- Front half of a gearbox that is also the chassis of a 310 g dancing toy.
- Datum: pivot pin axis, on the plane where the rear half meets. Positions (x, height); "forward" is from that plane; mm.
- Pivot pin: 3 across at (0, 0). A lug of the rocking body passes 9.3 forward.
- Three crank stubs: 3.4 across, tips 7.1 forward, at (-18, 43), (0, 43), (18, 43).
- Fixed 2 mm axles: (-8.76, 14.36) and (4.24, 14.13), ends 7.75 forward, wheels from 6.4 and 3.6 back; (0, 28), end 9.25 forward.
- Motor: 20 across, side flats 15 apart, nose 6, axis (-15.61, 24.52). Its cap bears 16 forward, 15 above and below the axis.
- Arm pegs: 3 across, lying sideways at (±35, 42), 11.5 forward; hold their height.
- Rear half's posts: 4.8 across, 0.8 past the plane, at (±9, 52), (±15, 1).
- Screws for the rear half and the motor's cap: 2.3 x 8 tapping, heads 4.4 across.
- Motor leads: two, 1 mm across, side by side up the front face past (-22, 51).
- Loads: up to 4.5 N per gear mesh, 1.5 N per peg.
- 100,000 a year.

Many small seats must keep their places to each other, so they all go into one ABS moulding. It is a tray 9 mm deep with a 1.6 mm floor, drawn along the axles.

Posts carry the first two axles to within 0.25 mm of their wheels, which keeps the free length short. The third axle ends beyond the 9 mm face, so its blind seat continues into a small boss outside. The crank stubs run in 3.65 mm holes in raised bosses.

The motor sits in a shallow cup with the same flats, which stop it turning. Two bosses reach forward to its cap.

Each arm peg lies in a fork with a 3.4 mm slot, open to the front and flared at the mouth, so the peg slides in when the arm is laid in place. The fork holds the peg's height while the body rocks.

Four wells take screws from the front into the rear half's posts. Each post enters a 0.8 mm pocket, which lines up the halves.

The part in CadQuery (millimetres):

```python
"""Gearbox front. Forward is -y and up is z; the brief's datum lies at x = 0, y = -1, z = 50."""

from math import cos, radians, sin, tan
import cadquery as cq

THIN = 1.5
DRAFT, PIN_DRAFT, LEAD_IN = 1, 0.6, 0.3
PLAY, GAP = 0.25, 0.1  # running fits; seams
PILOT_D = 1.8
CLEAR_D = 2.6
BOSS_D = 4.8
WELL_D = 4.9
SCREW_L = 8
GRIP, PILOT_DEPTH = SCREW_L - THIN, SCREW_L - THIN + 0.8
SPIGOT = 0.8
SHOULDER_Z = 92
LEVER_PEG_D = 3
FORK_X, FORK_T, FORK_PLAY, FORK_TIP = 35, 2, 0.4, -16
MODULE = 0.5
MOTOR_TEETH, CLUTCH_TEETH, DRIVE_TEETH, CRANK_TEETH = 10, 48, 24, 36
FIRST_WHEEL, FIRST_PINION, SECOND_WHEEL, SECOND_PINION = 39, 10, 42, 10  # the first wheel clears the second's post by 0.6, the second wheel clears the 6 mm collar that passes it on the third axle by 0.5
BOX_FRONT, BOX_SPLIT, BOX_BACK, BOX_WALL = -10, -1, 7, 1.6
FIRST_Y = -7.4
SECOND_Y = -4.6
BOX_BOTTOM = 44
PIVOT_Z = 50
CRANK_Z = 93
THROW = 3
CRANK_STUB_D = 3.4
AXLE_L = 14.5
CLUTCH_AXLE_L = 17.5
AXLE_SEAT_D = 2.1
AXLE_POST_D = 4.2
AXLE_PLAY = 0.3
BOX_SCREWS = [(side * x, z) for x, z in ((9, 102), (15, 51)) for side in (-1, 1)]
PIVOT_D = 3
MOTOR_D = 20
MOTOR_FLATS = 15
MOTOR_NOSE = 6
CAP_EAR, CAP_SEAT = 15, -17
BOX_SEAT = BOX_SPLIT - SPIGOT - THIN
WIRE_D = 1
MOTOR_CLIP = (-22, 101)


def toward(start, distance, angle):
    return start[0] + distance * cos(radians(angle)), start[1] + distance * sin(radians(angle))


def centres(teeth, other):
    return MODULE * (teeth + other) / 2


SECOND_WAY, FIRST_WAY, MOTOR_WAY = 287, 179, 124
CRANK_X = centres(CRANK_TEETH, CRANK_TEETH)
CLUTCH_AT = (0, CRANK_Z - centres(DRIVE_TEETH, CRANK_TEETH))
SECOND_AT = toward(CLUTCH_AT, centres(SECOND_PINION, CLUTCH_TEETH), SECOND_WAY)
FIRST_AT = toward(SECOND_AT, centres(FIRST_PINION, SECOND_WHEEL), FIRST_WAY)
MOTOR_AT = toward(FIRST_AT, centres(MOTOR_TEETH, FIRST_WHEEL), MOTOR_WAY)
CRANKS_AT = [(x, CRANK_Z) for x in (-CRANK_X, 0, CRANK_X)]
CAP_SCREWS = [(MOTOR_AT[0], MOTOR_AT[1] + way * CAP_EAR) for way in (-1, 1)]
LEG_X = CRANK_X + THROW


def slope(angle):
    return tan(radians(angle))


def bore(x, z, y0, y1, d):
    """A plain cylinder along y."""
    return cq.Solid.makeCylinder(d / 2, abs(y1 - y0), cq.Vector(x, y0, z), cq.Vector(0, y1 - y0, 0))


def cone(x, z, y0, y1, d0, d1):
    return cq.Solid.makeCone(d0 / 2, d1 / 2, abs(y1 - y0), cq.Vector(x, y0, z), cq.Vector(0, y1 - y0, 0))


def post(x, z, root, tip, d):
    """A drafted post along y, d across at its tip."""
    return cone(x, z, tip, root, d, d + 2 * abs(root - tip) * slope(PIN_DRAFT))


def lead_in(x, z, mouth, floor, d):
    return cone(x, z, mouth, mouth + (LEAD_IN if floor > mouth else -LEAD_IN), d + 2 * LEAD_IN + 0.1, d - 0.1)


def cored_hole(x, z, mouth, floor, d):
    """A drafted hole along y with a lead-in, d across at its floor."""
    mouth_d = d + 2 * abs(floor - mouth) * slope(PIN_DRAFT)
    return cq.Workplane(obj=post(x, z, mouth, floor, d)).union(lead_in(x, z, mouth, floor, mouth_d))


def pilot_hole(x, z, mouth, floor, d=PILOT_D):
    """A cored hole for a tapping screw, d across in the middle of the screw's grip."""
    return cored_hole(x, z, mouth, floor, d - (2 * abs(floor - mouth) - GRIP) * slope(PIN_DRAFT))


def ribs(xs, z, width, height, root, tip, draft=PIN_DRAFT):
    """Rectangular ribs centred on each x, drawn forward from root to tip and narrowing by the draft."""
    return (
        cq.Workplane("XZ", origin=(0, root, 0))
        .pushPoints([(x, z) for x in xs])
        .rect(width, height)
        .extrude(root - tip, taper=draft)
    )


def wire_clip(x, z, wall, leads=2):
    """Two ribs on a wall that pinch the leads running up between them."""
    half = leads * WIRE_D / 2 - 0.06
    return ribs([x - half - 0.6, x + half + 0.6], z, 1.2, 4, wall + 0.2, wall - 2.5)


def gearbox_outline(inset=0):
    r = MODULE * (CRANK_TEETH + 2) / 2 + 0.8 + BOX_WALL
    side = [(LEG_X + 4.5, BOX_BOTTOM), (LEG_X + 5.5, 75), (CRANK_X + r, CRANK_Z - 8), (CRANK_X + r, CRANK_Z + r + 1.5)]
    points = side + [(-x, z) for x, z in side[::-1]]
    wire = cq.Wire.makePolygon([cq.Vector(x, z, 0) for x, z in points], close=True)
    wire = wire.fillet2D(5, wire.Vertices())
    return cq.Sketch().face(wire.offset2D(-inset)[0] if inset else wire)


def motor_outline(grow=0):
    return cq.Sketch().circle(MOTOR_D / 2 + grow).rect(MOTOR_FLATS + 2 * grow, 2 * MOTOR_D, mode="i")


def axle_start(length=AXLE_L):
    return (BOX_FRONT + BOX_BACK - length) / 2


inside, seat = BOX_FRONT + BOX_WALL, (LEVER_PEG_D + FORK_PLAY) / 2
posts = [(*FIRST_AT, FIRST_Y), (*SECOND_AT, SECOND_Y)]

# Half of the gearbox, open at the split
split = cq.Workplane("XZ", origin=(0, BOX_SPLIT, 0))
cavity = split.placeSketch(gearbox_outline(THIN)).extrude(BOX_SPLIT - inside, taper=DRAFT)
half = (
    split.placeSketch(gearbox_outline())
    .extrude(BOX_SPLIT - BOX_FRONT, taper=DRAFT)
    .cut(cavity)
    .union(post(0, PIVOT_Z, inside, BOX_SPLIT, PIVOT_D + 3.2))
    .cut(post(0, PIVOT_Z, BOX_SPLIT, BOX_FRONT, PIVOT_D + 0.2))
    .cut(lead_in(0, PIVOT_Z, BOX_FRONT, BOX_SPLIT, PIVOT_D + 0.2))
)

# Seats for the axles and the cranks
for x, z, y in posts:
    half = half.union(post(x, z, inside - 0.2, y - PLAY, AXLE_POST_D))
    half = half.cut(cored_hole(x, z, y - PLAY, axle_start() - AXLE_PLAY, AXLE_SEAT_D))
half = half.union(post(*CLUTCH_AT, inside - 0.2, BOX_FRONT - 1.6, 4.6))
half = half.cut(cored_hole(*CLUTCH_AT, inside, axle_start(CLUTCH_AXLE_L) - AXLE_PLAY, AXLE_SEAT_D))
for x, z in CRANKS_AT:
    half = half.union(post(x, z, inside - 0.2, inside + 2.6, CRANK_STUB_D + 3.2))
    half = half.cut(cored_hole(x, z, inside + 2.6, inside, CRANK_STUB_D + PLAY))

# Wells for the gearbox's screws
for x, z in BOX_SCREWS:
    half = (
        half.union(post(x, z, inside - 0.2, BOX_SPLIT, WELL_D + 2.5))
        .cut(post(x, z, BOX_FRONT - 1, BOX_SEAT, WELL_D))
        .cut(bore(x, z, BOX_FRONT, BOX_SPLIT, CLEAR_D))
        .cut(bore(x, z, BOX_SPLIT, BOX_SPLIT - SPIGOT, BOSS_D + PLAY))
    )

# The motor's seat and the bosses of its cap
motor_seat = (
    cq.Workplane("XZ", origin=(MOTOR_AT[0], BOX_FRONT + 0.2, MOTOR_AT[1]))
    .placeSketch(motor_outline(1.6))
    .extrude(2.7)
)
motor_recess = (
    cq.Workplane("XZ", origin=(MOTOR_AT[0], BOX_FRONT, MOTOR_AT[1]))
    .placeSketch(motor_outline(2 * GAP))
    .extrude(3)
)
half = half.union(motor_seat)
for x, z in CAP_SCREWS:
    half = half.union(post(x, z, BOX_FRONT + 0.2, CAP_SEAT, BOSS_D))
half = half.cut(motor_recess).cut(bore(*MOTOR_AT, BOX_FRONT, inside, MOTOR_NOSE + PLAY))
for x, z in CAP_SCREWS:
    half = half.cut(pilot_hole(x, z, CAP_SEAT, CAP_SEAT + PILOT_DEPTH))
half = half.union(wire_clip(*MOTOR_CLIP, BOX_FRONT))

# The forks that swing the arms
forks = (-FORK_X, FORK_X)
arm_x = (CRANK_X + 11 + FORK_X) / 2
half = (
    half.union(ribs((-arm_x, arm_x), SHOULDER_Z, FORK_X - CRANK_X - 11, 2, BOX_SPLIT, BOX_FRONT + 0.5))
    .union(ribs(forks, SHOULDER_Z, FORK_T + 0.2, 2 * (seat + 3), BOX_SPLIT, FORK_TIP))
    .cut(ribs(forks, SHOULDER_Z, FORK_T + 2, 2 * seat, BOX_FRONT, FORK_TIP - 1, -PIN_DRAFT))
    .cut(ribs(forks, SHOULDER_Z, FORK_T + 2, 2 * seat, FORK_TIP + 1.5, FORK_TIP - 1, -30))
)

result = half
```
